Design the piece that joins a hub-motor wheel to its vertical slide on a mobile robot. We build 600 a year.

Datum is the axle's centre, at the face against which the wheel's sleeve is clamped; x points outboard. The fixed axle is M14 with two flats 12 mm apart, and its nut tightens from inboard. It must come out downward without threading, and its flats hold 12 N m of motor torque.

Two vertical guides stand at x = -23, y = ±52. On each run two flanged ball bushings: body 21 mm, flange 27 x 42 x 6 mm, two M4 screws 32 mm apart. Their flanges seat at z = 50 and z = 96, facing down; a 28 mm spring presses from above at z = 100 on each guide. All screws must be reachable.

The tyre's middle is 33 mm outboard and the floor 70 mm below the axle. There the wheel takes up to 220 N upward and 175 N sideways. The wheel's cover turns 4 mm outboard of your face. Expect mopped floors.

The side force governs. At the top of the tongue that hangs down to the axle, 175 N x 133 mm and 220 N x 35 mm add up to 31 N m. A tongue 48 mm wide in 4 mm sheet has a section modulus of 128 mm³, so it sees about 242 MPa. Mild steel would yield there; S355 doesn't.

One laser-cut blank is bent into a web with two tabs at the top and two at the bottom, then zinc plated. The web is cut away between the tabs and beside the tongue. The four 21.1 mm bush seats are finished in line after bending, since bends alone wouldn't align them. That alone doesn't square the bushings: in 4 mm sheet they stand as their flanges lie, and a bend half a degree out tilts a flange by 0.24 mm over its 27 mm, so that the bushing binds on its guide. So the four faces under the flanges are milled in the same clamping, from the open inboard side, square to the seats' axis within 0.02 mm. This takes 0.25 mm off the tabs and leaves 3.75 mm. The tabs are bent 0.25 mm lower to allow for it, so the flanges seat at z = 50 and z = 96. The springs then stand at z = 99.75 instead of 100, and lengthen by that quarter of a millimetre.

The axle's slot is 12.3 mm wide and opens downward, so the floor's force pushes the axle into its closed end. The upper tabs are tapped M4. The lower tabs have 5.5 mm holes on the same axes, through which the driver reaches the upper screws; the lower bushings take screws with nuts.

The part in build123d (millimetres):

```python
"""Carrier. A web with two tabs at the top and two at the bottom for the bushes; its tongue hangs down to the axle, which lies at the origin and drops out through a slot."""

from build123d import *

PLATE_T = 3  # the chassis's bottom plate
CASTER_H = 82
FLOOR_TOP = CASTER_H + PLATE_T
CLEAR = {3: 3.4, 4: 4.5, 5: 5.5, 6: 6.6}
WHEEL_X, WHEEL_D, TRAVEL = 190, 140, 12
AXLE_Z = WHEEL_D / 2
GUIDE_X = 134
GUIDE_Y = 52
BLOCK_T = 14
CARRIER_T, CARRIER_H, CARRIER_W, CARRIER_TAB, CARRIER_TONGUE, CARRIER_REACH = 4, 50, 152, 48, 48, 40
CARRIER_MILLED = 0.25  # taken off the tabs under the flanges; the tabs are bent lower by as much
BUSH_FLANGE = (27, 42, 6)
BUSH_PITCH = 32
BUSH_SEAT = 21.1
STOP_WASHER_T = 3
CARRIER_Z = FLOOR_TOP + BLOCK_T + STOP_WASHER_T + TRAVEL + BUSH_FLANGE[2]
SPRING_Z = CARRIER_Z + CARRIER_H
SLEEVE_END = -33
AXLE_THREAD = 14
AXLE_FLATS = 12
CARRIER_X = WHEEL_X + SLEEVE_END


def section(*points, plane=Plane.XZ):
    """A section through these corners; a third number chamfers a corner, or rounds it if it is negative."""
    with BuildSketch(plane) as shape:
        Polygon(*[p[:2] for p in points], align=None)
        for x, y, size in (p for p in points if len(p) == 3):
            corner = shape.vertices().sort_by_distance((x, y, 0))[0]
            chamfer(corner, size) if size > 0 else fillet(corner, -size)
    return shape.sketch


def folded(points, thickness, radius, plane=Plane.XZ):
    """The section of bent sheet that lies to the left of the line through the points."""
    line = [Vector(*p) for p in points]
    ways = [(b - a).normalized() for a, b in zip(line, line[1:])]
    near, far = [], []
    for point, before, after in zip(line, [ways[0], *ways], [*ways, ways[-1]]):
        across = point + Vector(0, 0, 1).cross(before + after) * (thickness / (1 + before.dot(after)))
        turn = before.cross(after).Z
        radii = ([-radius - thickness], [-radius]) if turn > 0 else ([-radius], [-radius - thickness]) if turn < 0 else ([], [])
        near.append((point.X, point.Y, *radii[0]))
        far.append((across.X, across.Y, *radii[1]))
    return section(*near, *far[::-1], plane=plane)


def circles(diameter, places, plane=Plane.XY):
    with BuildSketch(plane) as holes:
        with Locations(*places):
            Circle(diameter / 2)
    return holes.sketch


def oblong(size, radius, at=(0, 0), plane=Plane.XY):
    with BuildSketch(plane) as shape:
        with Locations(at):
            RectangleRounded(size[0], size[1], radius)
    return shape.sketch


THROUGH = dict(amount=600, both=True, mode=Mode.SUBTRACT)
GUIDES = [(0, -GUIDE_Y), (0, GUIDE_Y)]
BUSH_SEATS, BUSH_SCREWS = [(GUIDE_X - CARRIER_X, y) for _, y in GUIDES], [(0, k * BUSH_PITCH / 2) for k in (-1, 1)]
TAB_HOLES = [(x, y + dy) for x, y in BUSH_SEATS for _, dy in BUSH_SCREWS]

low, high, inner = CARRIER_Z - AXLE_Z, SPRING_Z - AXLE_Z, CARRIER_W / 2 - CARRIER_TAB
with BuildPart() as carrier:
    bent_low, bent_high = low - CARRIER_MILLED, high - CARRIER_MILLED
    extrude(folded([(-CARRIER_REACH, bent_low), (0, bent_low), (0, bent_high), (-CARRIER_REACH, bent_high)], CARRIER_T, CARRIER_T), CARRIER_W / 2, both=True)
    extrude(oblong((2 * CARRIER_REACH, CARRIER_W), 8), high, mode=Mode.INTERSECT)
    for z in (low, high):
        extrude(oblong((2 * inner, 6.5 * CARRIER_T), 2, (0, z), Plane.YZ), **THROUGH)
    with BuildSketch(Plane.YZ):
        with Locations((0, low + 4 * CARRIER_T)):
            Rectangle(CARRIER_TONGUE, low + 4 * CARRIER_T, align=(Align.CENTER, Align.MAX))
        Circle(CARRIER_TONGUE / 2)
    extrude(amount=-CARRIER_T)
    with BuildSketch(Plane.YZ):
        Circle(AXLE_THREAD / 2 + 0.15)
        Rectangle(AXLE_THREAD, CARRIER_TONGUE, align=(Align.CENTER, Align.MAX))
        Rectangle(AXLE_FLATS + 0.3, 2 * CARRIER_TONGUE, mode=Mode.INTERSECT)
    extrude(**THROUGH)
    for z in (low, high - CARRIER_T):  # the faces under the flanges, milled square to the bush seats; the cut ends just short of the bend
        with Locations((BUSH_SEATS[0][0] + BUSH_FLANGE[0] / 2 + 1, 0, z)):
            Box(CARRIER_REACH, 2 * CARRIER_W, CARRIER_T, align=(Align.MAX, Align.CENTER, Align.MAX), mode=Mode.SUBTRACT)
    extrude(circles(BUSH_SEAT, BUSH_SEATS), **THROUGH)
    extrude(circles(4, TAB_HOLES), **THROUGH)  # tapped M4 in the upper tabs
    extrude(circles(CLEAR[5], TAB_HOLES), low + CARRIER_T, mode=Mode.SUBTRACT)  # the driver passes through the lower tabs

result = carrier.part
```
